A child turns this toy on with a knob at the back of its head, which works a slide switch inside. Take the switch's face, at the middle of its travel, as datum. The lever is 4 mm wide, 3 mm high and 4 mm proud, and moves 2 mm to each side. The head's wall begins 2.8 mm from the face and is 2.8 mm thick there, at the bottom of a recess; the head's skin lies at about 8 mm. The window in that wall is 12.1 mm wide and 6.2 mm high, and its corners are rounded to a radius of 1.6 mm. Small fingers must find the knob and move it, yet it must never come out, even under a 90 N pull, nor leave an open gap to the inside at either end. It is blue, and 200,000 are needed a year.

A knob pushed on to the lever from outside could be pulled off and swallowed. I let this one in from inside, with a flange that can't pass the window, so the wall holds it and no screw or cement is needed.

The flange is 17 by 7.2 mm and 1.2 mm thick. At either end of the travel it still covers the window's end by 8.5 - 2 - 6.05 = 0.45 mm, though its rounded corners by only 0.1 mm, and it has 0.2 mm of play under the wall.

The knob is 7 by 5.2 mm. With 4 mm of travel it uses 11 of the window's 12.1 mm, so the switch's own stops end the movement. It stands 10 mm from the switch's face, some 2 mm proud of the skin, and its top edge is rounded by 0.8 mm.

Inside, a pocket of 4.1 by 3.1 mm takes the lever, chamfered so that it finds its way. Behind the pocket the knob is cored, to 2 mm below its top, so that it doesn't sink. Blue ABS, moulded, keeps its colour.

CAD program (FreeCAD, mm):

```python
"""Slider. Its origin is the middle of the flange's inner face; the knob points to +y."""

import math
import FreeCAD as App
import Part
from FreeCAD import Vector

RIB = 1.2
BOND = 0.05
LEAD = 0.3
SWITCH_H = 8
LEVER = (4, 3, 4)
KNOB = (7, 5.2)
SLIDER_FLANGE = (17, 7.2)
SLIDER_Y = 28.4
KNOB_Y = 37
BOARD_Y = 19


def outline(x0, x1, z0, z1, y, r):
    """A rectangle with round corners at depth y."""
    centres = ((x1 - r, z1 - r), (x0 + r, z1 - r), (x0 + r, z0 + r), (x1 - r, z0 + r))
    arcs = []
    for i, (x, z) in enumerate(centres):
        angles = [math.radians(90 * i + a) for a in (0, 45, 90)]
        arcs.append([Vector(x + r * math.cos(a), y, z + r * math.sin(a)) for a in angles])
    edges = []
    for i, arc in enumerate(arcs):
        edges.append(Part.Arc(*arc).toShape())
        edges.append(Part.LineSegment(arc[2], arcs[(i + 1) % 4][0]).toShape())
    return Part.Wire(edges)


def block(x0, x1, z0, z1, y0, y1, draft, r=0.0):
    """A rib, pad or pocket along y, of this size at y0, narrowing toward y1; r rounds its corners."""
    lean = abs(y1 - y0) * math.tan(math.radians(draft))
    if r:
        base = outline(x0, x1, z0, z1, y0, r)
        if not draft:
            return Part.Face(base).extrude(Vector(0, y1 - y0, 0))
        end = outline(x0 + lean, x1 - lean, z0 + lean, z1 - lean, y1, r - lean)
        return Part.makeLoft([base, end], True, True)
    return Part.makeWedge(x0, y0, z0, z0 + lean, x0 + lean, x1, y1, z1, z1 - lean, x1 - lean)


socket = BOARD_Y + SWITCH_H + 1.1 - SLIDER_Y
top = KNOB_Y - SLIDER_Y

slider = block(-SLIDER_FLANGE[0] / 2, SLIDER_FLANGE[0] / 2, -SLIDER_FLANGE[1] / 2, SLIDER_FLANGE[1] / 2, 0, RIB, 0, 3)
knob = block(-KNOB[0] / 2, KNOB[0] / 2, -KNOB[1] / 2, KNOB[1] / 2, RIB, top, 1.5, 1.4)
slider = slider.fuse(knob).removeSplitter()
slider = slider.makeFillet(0.8, [e for e in slider.Edges if e.CenterOfMass.y > top - 0.01])
slider = slider.fuse(block(-KNOB[0] / 2, KNOB[0] / 2, -KNOB[1] / 2, KNOB[1] / 2, 0, socket, 0, 0.8)).removeSplitter()
wide, high = LEVER[0] / 2 + BOND, LEVER[1] / 2 + BOND  # it takes the lever; the head's wall keeps it on
slider = slider.cut(block(-wide, wide, -high, high, socket, socket + 2.9, 0))
slider = slider.cut(block(-wide - LEAD, wide + LEAD, -high - LEAD, high + LEAD, socket, socket + LEAD, 45))
slider = slider.cut(block(0.4 - wide, wide - 0.4, 0.3 - high, high - 0.3, socket + 2.9, top - 2, 0.6))

result = slider.removeSplitter()
Part.show(result)
```
